- The job: close the after end of a submarine's dry hull, and carry the flooded tail behind it.
- Datum: y aft from the nose, z up from the hull's axis. Hull outside radius: 127 at y 1,550, 99 at y 1,750.
- Side skins, 4 mm thick, lie round it below z 85 and end at y 1,750. Above z 85, between y 1,600 and 1,750, this part is itself the outer surface.
- The coaming ends at y 1,599, with its underside at z 85.
- A bulkhead's seat ring, 166 outside, stands from y 1,605 to 1,621 on the axis. Water pushes it forward with 640 N.
- The tail cone starts at y 1,750 with a 3.8 mm wall and six M4 screws at y 1,759.
- A hatch 4 mm thick reaches y 1,630 above z 111.5, with one M4 screw on the centreline at y 1,608.
- A skeg has four M4 screws through the skin at y 1,670 and 1,726, 11° either side of the keel.
- Two a year.

So many curved laps, ledges and bosses in one piece, at two a year, point to sintered PA12. The powder leaves it porous, so it is sealed with epoxy.

The body is a ring 7.3 mm thick, 0.2 mm under the skins, which takes 6 mm M4 inserts. It gives the skins a 30 mm land forward of y 1,600, and runs 18 mm past their after end as a spigot, with 0.4 mm of play for the tail cone.

An 18 mm wall at y 1,600 to 1,618 holds the seat ring in a recess of 167.5, 13.2 deep. The 0.75 mm gap lets the ring be lined up while its adhesive cures; the push shears that joint at no more than 640/(π x 166 x 13) = 0.1 MPa. A ledge 20 mm deep and 6 mm thick carries the coaming's end.

The deck above is 11.5 mm thick, flush with the hull, and cut down to z 110 for the hatch. A 12 mm boss takes the hatch screw, and two 8 mm holes let water in under the hatch.

The part in build123d (millimetres):

```python
"""Stern frame."""

import math
from bisect import bisect
from collections import namedtuple
from functools import cache
from build123d import *

UP, DOWN, AFT, FORE, PORT, STARBOARD = (Vector(v) for v in ((0, 0, 1), (0, 0, -1), (0, 1, 0), (0, -1, 0), (1, 0, 0), (-1, 0, 0)))
SIDES = (1, -1)
FAR = 400
HULL_ROWS = [(0, 0), (20, 59), (60, 90), (160, 126), (300, 149), (500, 156), (900, 150), (1300, 143), (1550, 127), (1750, 99), (1900, 60), (1955, 26)]  # y, radius
NOSE_Y = 167
FOREDECK_END = 235
AFTDECK_Y = 1600
TAIL_Y = 1750
SEAM_Z, SILL_Z = 85, 110  # underside and top of the coaming
WALL = 4
BOND = 0.2
FRAME_INSET = 11.5
SPIGOT = 18
LAND = 30
RING_WALL = 18
LEDGE_W = 20
LEDGE_T = 6
TAIL_SCREWS = 6
RIM = 8
HATCH_GAP = 1.5
HATCH_END = 1630
HATCH_SCREW_YS = (245, 1608)
Bulkhead = namedtuple("Bulkhead", "y outward d screw_circle seal opening")
AFT_BULKHEAD = Bulkhead(AFTDECK_Y + RING_WALL, AFT, 160, 148, 130, 124)
SEAT_T = 13
SEAT_LIP = 3
SEAT_BOND = 0.75
SKEG_SCREW_YS = (1670, 1726)
SKEG_SCREW_ANGLE = 11
COARSE = {3: 0.5, 4: 0.7, 5: 0.8, 6: 1, 8: 1.25}
Hole = namedtuple("Hole", "at along d depth thread pitch sink ream")


def hole(at, along, d, depth, thread=0, pitch=0, sink=0, ream=False):
    """A hole drilled from a point; with thread, it is tapped so deep, and d is the thread's size."""
    return Hole(Vector(at), Vector(along).normalized(), d, depth, thread, pitch or (COARSE[d] if thread else 0), sink, ream)


def place(at, z, x=None):
    return Location(Plane(Vector(at), x_dir=x, z_dir=z))


def polar(r, angle, z=0):
    return Vector(r * math.cos(math.radians(angle)), r * math.sin(math.radians(angle)), z)


def radial(angle):
    """Outward from the hull's axis, so many degrees from the top toward port."""
    return Vector(math.sin(math.radians(angle)), 0, math.cos(math.radians(angle)))


def block(x, y, z):
    (x0, x1), (y0, y1), (z0, z1) = sorted(x), sorted(y), sorted(z)
    return Solid.make_box(x1 - x0, y1 - y0, z1 - z0, Plane((x0, y0, z0)))


def slab(y0, y1, z0=-FAR, z1=FAR):
    return block((-FAR, FAR), (y0, y1), (z0, z1))


def rod(at, along, d, length):
    return Solid.make_cylinder(d / 2, length, Plane(Vector(at), z_dir=along))


def drill(holes, above=1):
    """Cuts holes out of the part being built."""
    tools = []
    for h in holes:
        steps = [(h.sink / 2, -above), (h.sink / 2, 0), (h.d / 2, (h.sink - h.d) / 2)] if h.sink else [(h.d / 2, -above)]
        steps += [(h.d / 2, h.thread), ((h.d - h.pitch) / 2, h.thread), ((h.d - h.pitch) / 2, h.depth)] if 0 < h.thread < h.depth else [(h.d / 2, h.depth)]
        outline = Face(Wire.make_polygon([(r, 0, z) for r, z in [(0, -above), *steps, (0, h.depth)]]))
        tools.append(place(h.at, h.along) * Rot(0, 0, 30) * Solid.revolve(outline, 360, Axis.Z))
    add(tools, mode=Mode.SUBTRACT)


@cache
def hull_line(inset=0):
    """The meridian in the XY plane, inset from the skin."""
    line = Edge.make_spline([Vector(r, y) for y, r in HULL_ROWS], [Vector(1, 0), polar(1, 130)], scale=False)
    if not inset:
        return line
    spots = [(k / 60) ** 1.5 for k in range(61)]
    ways = [line.tangent_at(t) for t in spots]
    return Edge.make_spline([line.position_at(t) + Vector(-w.Y, w.X) * inset for t, w in zip(spots, ways)], [ways[0], ways[-1]], scale=False)


@cache
def hull_table(inset):
    return [tuple(p)[1::-1] for p in hull_line(inset).positions([k / 1000 for k in range(1001)])]


def hull_r(y, inset=0):
    table = hull_table(inset)
    k = min(bisect(table, (y,)), len(table) - 1)
    (y0, r0), (y1, r1) = table[k - 1], table[k]
    return r0 + (r1 - r0) * (y - y0) / (y1 - y0)


def skin_hole(y, angle, d, depth, below=0, **more):
    """A hole square to the skin, begun so far below it."""
    normal = (radial(angle) + FORE * (hull_r(y + 1) - hull_r(y - 1)) / 2).normalized()
    return hole(radial(angle) * hull_r(y) + AFT * y - normal * below, -normal, d, depth, **more)


@cache
def hull_body(inset=0):
    """The hull from the nose spigot to the tail spigot, solid."""
    first, last, count = NOSE_Y - 2 * SPIGOT, TAIL_Y + 2 * SPIGOT, 24
    stations = [first + (last - first) * k / (count - 1) for k in range(count)]
    return Solid.make_loft([Wire.make_circle(hull_r(y, inset), Plane((0, y, 0), DOWN, AFT)) for y in stations])


TAIL_HOLES = [skin_hole(TAIL_Y + RIM + 1, 360 * (k + 0.5) / TAIL_SCREWS, 4.5, WALL + 1, 0.2, sink=9) for k in range(TAIL_SCREWS)]
HATCH_HOLES = [skin_hole(y, 0, 4.5, WALL + 1, sink=9) for y in HATCH_SCREW_YS]
SKEG_SHELL_HOLES = [[skin_hole(y, 180 - s * SKEG_SCREW_ANGLE, 4.5, WALL + 1) for y in SKEG_SCREW_YS] for s in SIDES]


def under(holes, depth=7.5):
    """Holes for the M4 inserts under screws in the skin."""
    return [hole(h.at + h.along * WALL, h.along, 5, depth) for h in holes]


def end_frame(y0, y1, deck, b):
    """The frame's body: a land for the side skins, a piece of deck, a ledge for the coaming, and a wall with a recess for the seat ring."""
    inward = -b.outward.Y
    wall = slab(b.y, b.y + inward * RING_WALL)
    ledge = slab(b.y, b.y + inward * (RING_WALL + LEDGE_W), SEAM_Z - LEDGE_T)
    with BuildPart() as part:
        add(hull_body(WALL + BOND) & slab(y0, y1))
        add(hull_body(FRAME_INSET) - wall - ledge, mode=Mode.SUBTRACT)
        add(slab(FOREDECK_END, AFTDECK_Y, SEAM_Z), mode=Mode.SUBTRACT)
        add((hull_body() & slab(*deck, SEAM_Z)) - hull_body(FRAME_INSET - 2))
        drill([hole((0, b.y, 0), -b.outward, d, depth) for d, depth in ((b.opening, RING_WALL + 1), (b.d + 2 * (SEAT_LIP + SEAT_BOND), SEAT_T + BOND))])
    return part.part


screw = HATCH_HOLES[1]
with BuildPart() as part:
    add(end_frame(AFTDECK_Y - LAND, TAIL_Y + SPIGOT, (AFTDECK_Y, TAIL_Y), AFT_BULKHEAD))
    add(slab(AFTDECK_Y, HATCH_END + HATCH_GAP, SILL_Z), mode=Mode.SUBTRACT)
    add(rod(screw.at + screw.along * (WALL + 0.4), screw.along, 12, 8))
    drill(under(TAIL_HOLES + [screw] + SKEG_SHELL_HOLES[0] + SKEG_SHELL_HOLES[1], 9))
    drill([hole((s * 12, HATCH_END - 5, SILL_Z), DOWN, 8, 8) for s in SIDES])  # the room under the hatch floods from the tail

result = part.part
```
